- Holds a servo motor beside an actuator's barrel and joins the barrel to the belt housing behind. 5 kN push or pull passes through it.
- Datum: rod axis and front face; Y points to the motor.
- In front: bearing block, drawn on by four M8 cap screws from behind, on a 56.5 mm square. A 59.95 mm disc on the axis reaches 7 mm into the plate and centres it. Its four screw heads, within a 55.5 mm circle, reach 12 mm in. The actuator's 15 mm drive shaft, with a 25 mm lock nut on it, runs right through the plate to the belt housing.
- Motor: 110 mm square, 95 mm pilot, M6 screws on a 130 mm circle at 45 degrees. Its axis is at Y 102.5 and must shift 2 mm either way to tension the belt.
- The motor screws enter loose steel nuts, 14 x 14 x 8 with 3.5 mm corners, dropped in from behind.
- Behind: belt housing, with M6 screws at (±21, 155), (±50, ±40) and (0, 47), and 6 mm dowels at (−50, −26) and (50, 26).
- Room: 130 x 250 mm. Indoors, 360 a year.

The plate must let the motor slide, keep its nuts captive and still carry 5 kN. I mill it from 6061-T6, 116 x 220 x 20, and anodise it.

The thickness adds up from the motor's corners: a 3 mm recess for the motor's face, 8.5 mm of metal under the screw's pull, and an 8.5 mm pocket for the 8 mm nut. The pockets are 14.6 wide, so a nut can't turn, and 18.6 high, so it follows the motor's 4 mm of travel. The slots are 6.6 wide. The opening is 99 mm, the pilot plus that travel.

A 60 mm bore fits over the disc. Counterbores 9 deep sink the M8 heads and leave 11 mm beneath them. Between bore and opening stays a bridge of 23 mm, which takes the middle M6 screw. The five lower M6 threads are 12.5 deep; the two upper ones go through.

CAD program (FreeCAD, mm):

```python
"""Motor plate."""

import FreeCAD as App
import Part
from FreeCAD import Vector

EDGE = 0.5
COARSE = {4: 0.7, 5: 0.8, 6: 1, 8: 1.25, 10: 1.5}


def both(x, y):
    return [(-x, y), (x, y)]


def square(x, y, y0=0):
    return both(x, y0 + y)[::-1] + both(x, y0 - y)


TIES = square(56.5 / 2, 56.5 / 2)
RETAINER_D = 60
HOUSING_W, HOUSING_H, HOUSING_R, FOOT = 116, 220, 3, 55
PLATE_T = 20
CENTRES, MOTOR_TRAVEL = 102.5, 4
OPENING_D = 95 + MOTOR_TRAVEL  # 110-frame servo: pilot 95, four holes on a 130 circle
MOTOR_SLOTS = square(46, 46, CENTRES)
RECESS_W, RECESS_H, RECESS_R, RECESS_DEEP = 111, 118, 3.5, 3
NUT_SIDE, NUT_R, NUT_T = 14, 3.5, 8
NUT_POCKET, TIE_SINK = NUT_T + 0.5, 9
POST_Y = 47
TOP_SCREWS = both(21, 155)
LOW_SCREWS = square(50, 40) + [(0, POST_Y)]
LOW_TAP = 12.5
DOWELS, DOWEL_D, DOWEL_L = [(-50, -26), (50, 26)], 6, 20


def holes(part, spots, d, z0, z1):
    return part.cut([Part.makeCylinder(d / 2, z1 - z0, Vector(x, y, z0)) for x, y in spots])


def drill_depth(m, depth):
    return depth + 2 * COARSE[m]


def tapped(part, spots, m, face, depth):
    part = holes(part, spots, m, face, face + depth)
    return holes(part, spots, m - COARSE[m], face, face + drill_depth(m, depth))


def rounded(w, h, r, at, z0, z1):
    """A block with rounded upright edges, centred on a point."""
    x, y = at
    block = Part.makeBox(w, h, z1 - z0, Vector(x - w / 2, y - h / 2, z0))
    upright = [e for e in block.Edges if abs(e.Vertexes[0].Z - e.Vertexes[-1].Z) > 1e-6]
    return block.makeFillet(r, upright)


def upright_slot(d, at, z0, z1):
    x, y = at
    r, half = d / 2, MOTOR_TRAVEL / 2
    a, b = Vector(x + r, y - half, z0), Vector(x + r, y + half, z0)
    c, e = Vector(x - r, y + half, z0), Vector(x - r, y - half, z0)
    wire = Part.Wire([
        Part.LineSegment(a, b).toShape(),
        Part.Arc(b, Vector(x, y + half + r, z0), c).toShape(),
        Part.LineSegment(c, e).toShape(),
        Part.Arc(e, Vector(x, y - half - r, z0), a).toShape(),
    ])
    return Part.Face(wire).extrude(Vector(0, 0, z1 - z0))


def nut_pocket(at):
    return rounded(NUT_SIDE + 0.6, NUT_SIDE + MOTOR_TRAVEL + 0.6, NUT_R, at, -PLATE_T, NUT_POCKET - PLATE_T)


plate = rounded(HOUSING_W, HOUSING_H, HOUSING_R, (0, HOUSING_H / 2 - FOOT), -PLATE_T, 0)
rims = [e for e in plate.Edges if abs(e.Vertexes[0].Z - e.Vertexes[-1].Z) < 1e-6]
plate = plate.makeChamfer(EDGE, rims)
plate = plate.cut(rounded(RECESS_W, RECESS_H, RECESS_R, (0, CENTRES), -RECESS_DEEP, 0))
plate = holes(plate, [(0, CENTRES)], OPENING_D, -PLATE_T, 0)
for at in MOTOR_SLOTS:
    plate = plate.cut(upright_slot(6.6, at, -PLATE_T, 0))
    plate = plate.cut(nut_pocket(at))
plate = holes(plate, [(0, 0)], RETAINER_D, -PLATE_T, 0)
plate = plate.cut(Part.makeCone(RETAINER_D / 2, RETAINER_D / 2 + EDGE, EDGE, Vector(0, 0, -EDGE)))
plate = holes(plate, TIES, 9, -PLATE_T, 0)
plate = holes(plate, TIES, 14, -PLATE_T, TIE_SINK - PLATE_T)
plate = holes(plate, TOP_SCREWS, 6, -PLATE_T, 0)
plate = tapped(plate, LOW_SCREWS, 6, -PLATE_T, LOW_TAP)
plate = holes(plate, DOWELS, DOWEL_D, -PLATE_T, DOWEL_L / 2 - PLATE_T)
plate = holes(plate, DOWELS, DOWEL_D - 0.2, -PLATE_T, DOWEL_L / 2 + 1 - PLATE_T)

result = plate.removeSplitter()
Part.show(result)
```
